Fixed plate of a microscope stage, on which the upper plate slides fore and aft. Datum: optical axis x = y = 0, y to the back; height 0 is the top of the focus carriage.

- Carriage: 50 mm wide, y 50 to 70; M4 threads at y 60, x 0 and ±17
- Upper plate: y -59 to 54, moves 34.5 mm forward and 15.5 mm back; 60° dovetail channel, 6.5 mm deep, 90 mm wide at height 0 including a 3 mm gib on the left
- Condenser: 37 mm, adjustable 1.1 mm sideways, rises into this plate; its 52 mm fork must stop on the underside
- M3 screws from below: rack (39.5, 3), (39.5, 51); vernier (40, -27.5), (40, -18.5); travel stop (-30, -25)
- Stand's column: y 70.5
- A 20 N hand on the middle should blur as little as possible; 40x allows 1.3 µm
- 2,000 a year

This plate is a cantilever: the carriage holds it from y 50 and the hand rests on the axis. Stress is trivial, so stiffness counts. At 6.5 mm thick it sinks by 20 x 50³ / (3 x 69,000 x 2,060) = 0.006 mm. That misses the 1.3 µm of the 40x lens, which would take about 11 mm; the channel leaves room for 6.5. I accept the blur, which ends when the hand lifts.

The whole plate is the dovetail, 87 mm wide below and 94.5 mm above, so no width is lost to a separate rail. It is 127 mm long and still guides the upper plate over 78.5 mm when that is fully forward.

The 40 mm hole clears the condenser at any centring, 37 + 2.2 = 39.2 mm, and leaves a rim for the fork to stop on. The M4 heads are countersunk, because the upper plate passes over them. The M3 threads go right through.

It is milled from 6061 plate and hard anodised, since its flanks slide.

The part in OpenSCAD (millimetres):

```openscad
// Lower plate. The top of the focus carriage, height 0 in the brief, is at z = 135 here.

$fn = 96;

eps = 0.01;
FILM = 0.005;
CLEAR = 4.5;  // clearance hole for M4
DOVETAIL = 60;
STAGE_Y = [-59, 54];
STAGE_Z = 135;
CHANNEL_Z = 141.5;
LOWER_X = 43.5;
LOWER_BACK = 68;
STAGE_SCREWS = [for (x = [-17, 0, 17]) [x, 60]];
Y_STOP = [-30, -25];
Y_RACK_SCREWS = [[39.5, 3], [39.5, 51]];
VERNIER_SCREWS = [[40, -27.5], [40, -18.5]];
CONDENSER_D = 37;

// A round hole upwards from the origin, open at the bottom.
module rod(d, length) {
    translate([0, 0, -eps])
        cylinder(d = d, h = length + eps);
}

// For an ISO 10642 head, 0.1 below the face.
module countersunk(d, depth) {
    translate([0, 0, -depth])
        cylinder(d = CLEAR, h = depth);
    translate([0, 0, -1.12 * d])
        cylinder(r1 = 0.1, r2 = 1.12 * d + 0.1 + eps, h = 1.12 * d + eps);
}

// A dovetail that widens from its root at y = 0 to y = depth.
module dovetail(half, depth) {
    wide = half + depth / tan(DOVETAIL);
    polygon([[-half, 0], [half, 0], [wide, depth], [-wide, depth]]);
}

difference() {
    translate([0, LOWER_BACK, STAGE_Z])
        rotate([90, 0, 0])
            linear_extrude(LOWER_BACK - STAGE_Y[0])
                dovetail(LOWER_X - FILM, CHANNEL_Z - FILM - STAGE_Z);

    translate([0, 0, STAGE_Z])
        rod(CONDENSER_D + 3, 7);

    for (p = STAGE_SCREWS)
        translate([p[0], p[1], CHANNEL_Z - FILM])
            countersunk(4, 7);

    for (p = concat(Y_RACK_SCREWS, VERNIER_SCREWS, [Y_STOP]))
        translate([p[0], p[1], STAGE_Z])
            rod(3, 7);
}
```
